Below a robot's knee, the front of the shin is open and shows the mechanism. It needs a guard that takes the first knock when the robot, about 2.4 kg, topples forward.

Datum: knee axis; x along the shin to the ankle, depth measured square to it, toward the front of the leg.
- Fixing: two M2 threads in the ankle motor's flank, at depth 10, x = 38, 12 mm to each side of the middle.
- Side covers close over the guard from depth 15.6 and allow it 27.5 mm to each side.
- Leg straight: a corner of the thigh, radius 5, stands at x = -9, depth 37.
- Knee folded 142°: the foot's top lies at depth 60, 50 and 44, at x = 18, 29 and 41.
- In the same pose, the nearest edge of the ankle's cover crosses the leg's middle at x = 43, depth 23.8.
- Screw heads must lie well below the surface.
- 10,000 a year.

The guard lives between three moving neighbours. The foot and the ankle's cover come up from below when the leg folds, and the thigh swings down in front when the leg straightens. A scoop swept round an axis close to the knee's suits them all. Its outer radius of 43.5 mm keeps it about 7 mm off the foot, but only 0.9 mm off the ankle's cover, so it can't grow. Its end toward the knee stays open, with a rim that leans 31° toward the ankle and clears the thigh's corner by nearly 10 mm.

For the knocks I use PC-ABS with a 3 mm wall, and one seamless U section about 55 mm wide. The floor is slightly bowed, and its corners are rounded to 10.5 mm.

Two tubes run from the floor up to the motor's flank, with the screw heads sunk deep inside, 1.8 mm from the motor. A cross wall ties the tubes together and to the sides. Tubes and top edge all face the motor, so the mould opens in that direction.

The part in CadQuery (millimetres):

```python
"""Shin guard. The scoop below the knee, in one piece; the side covers close over its sides.

The origin is on the knee axis, in the leg's middle: X runs along the shin to the ankle, Y across, and Z is the depth, toward the front of the leg.
"""

import math
import cadquery as cq

BOSS_DRAFT = 0.6
SMALL = dict(clear=2.4, bore=4.8, tube=7.2)  # M2 and 2.2 tapping screws
SEAT = 1.8
SERVO_TAIL = 30
SERVO_SIDE = 10
SIDE_HOLES = [(x, z) for x in (2, 22) for z in (-12, 12)]
WEB = 30
SHIN = WEB + SERVO_TAIL
SHIN_UNDER = 15.5
SCOOP_AXIS, SCOOP_R, SCOOP_WALL = (1.5, 8), 43.5, 3  # the guard sweeps round an axis that lies so far from the knee's, in X and Z
SCOOP_SIDES, SCOOP_CORNER, SCOOP_BOW = (27.7, 26.1), 10.5, (75, 13)  # half widths at its axis and at its floor; the floor's bow, radius and degrees each way
SCOOP_BACK = (33.4, 35)  # the cross wall near its ankle end, from and to in X, which ties the screw tubes
SCOOP_RIM, SCOOP_RAKE = -4.5, 31  # its open end toward the knee: where the rim begins in X, and the degrees by which it leans toward the ankle


def pin(x, y, z0, z1, d):
    """A round along Z, of diameter d at z0, that grows by the draft toward z1."""
    grow = (z1 - z0) * math.tan(math.radians(BOSS_DRAFT))
    return cq.Workplane(obj=cq.Solid.makeCone(d / 2, d / 2 + grow, z1 - z0, cq.Vector(x, y, z0)))


def rib(x0, x1, y0, y1, tip, root):
    """A rib of that plan at its tip, thicker by the draft toward its root."""
    grow = (root - tip) * math.tan(math.radians(BOSS_DRAFT))
    return (
        cq.Workplane("XY", origin=((x0 + x1) / 2, (y0 + y1) / 2, tip))
        .rect(x1 - x0, y1 - y0)
        .workplane(offset=root - tip)
        .rect(x1 - x0 + 2 * grow, y1 - y0 + 2 * grow)
        .loft(ruled=True)
    )


GUARD_TOP = SHIN_UNDER + 0.1
GUARD_SCREWS = [(SHIN - x, z) for x, z in SIDE_HOLES[2:]]  # into the ankle servo's side


def rim_at(down):
    return SCOOP_RIM + (down - GUARD_TOP) * math.tan(math.radians(SCOOP_RAKE))


def guard_skin(inset=0):
    """A bowed U section, swept round the scoop's axis; behind_rim() then cuts its raked rim and its top edge."""
    (wide, narrow), (bow, slope) = SCOOP_SIDES, (SCOOP_BOW[0], math.radians(SCOOP_BOW[1]))
    apex = SCOOP_R + bow * (1 / math.cos(slope) - 1)
    corner = apex - narrow * math.tan(slope)

    # the directions square to the side and to the floor's end, and the corner's centre between them
    side, floor = math.atan2(wide - narrow, corner - 1), math.pi / 2 - slope
    middle = (side + floor) / 2
    reach = SCOOP_CORNER / math.cos((floor - side) / 2)
    cx, cy = narrow - reach * math.cos(middle), corner - reach * math.sin(middle)

    r = SCOOP_CORNER - inset
    (x1, y1), (x2, y2), (x3, y3) = [(cx + r * math.cos(a), cy + r * math.sin(a)) for a in (side, middle, floor)]
    x4, y4 = (bow - inset) * math.sin(slope), SCOOP_R - bow + (bow - inset) * math.cos(slope)
    y0 = 1 + inset
    x0 = x1 + (y1 - y0) * math.tan(side)

    start = cq.Plane(origin=(SCOOP_AXIS[0], 0, SCOOP_AXIS[1]), xDir=(0, 1, 0), normal=(0, 0, -1))
    return (
        cq.Workplane(start)
        .moveTo(-x0, y0)
        .lineTo(x0, y0)
        .lineTo(x1, y1)
        .threePointArc((x2, y2), (x3, y3))
        .lineTo(x4, y4)
        .threePointArc((0, SCOOP_R - inset), (-x4, y4))
        .lineTo(-x3, y3)
        .threePointArc((-x2, y2), (-x1, y1))
        .close()
        .revolve(170, (0, 0, 0), (-1, 0, 0))
    )


def behind_rim():
    return (
        cq.Workplane("XZ")
        .polyline([(rim_at(GUARD_TOP), GUARD_TOP), (60, GUARD_TOP), (60, 60), (rim_at(60), 60)])
        .close()
        .extrude(40, both=True)
    )


guard = guard_skin().cut(guard_skin(SCOOP_WALL)).intersect(behind_rim())
guard = guard.union(rib(*SCOOP_BACK, -30, 30, GUARD_TOP, SCOOP_R).intersect(guard_skin(SCOOP_WALL / 2)))

for x, y in GUARD_SCREWS:
    tube = pin(x, y, SERVO_SIDE, SCOOP_R, SMALL["tube"]).intersect(guard_skin(1))
    counterbore = pin(x, y, SERVO_SIDE + SEAT, SCOOP_R, SMALL["bore"])
    clearance = cq.Workplane("XY", origin=(x, y, SERVO_SIDE - 1)).circle(SMALL["clear"] / 2).extrude(SEAT + 2)
    guard = guard.union(tube).cut(counterbore).cut(clearance)

result = guard
```
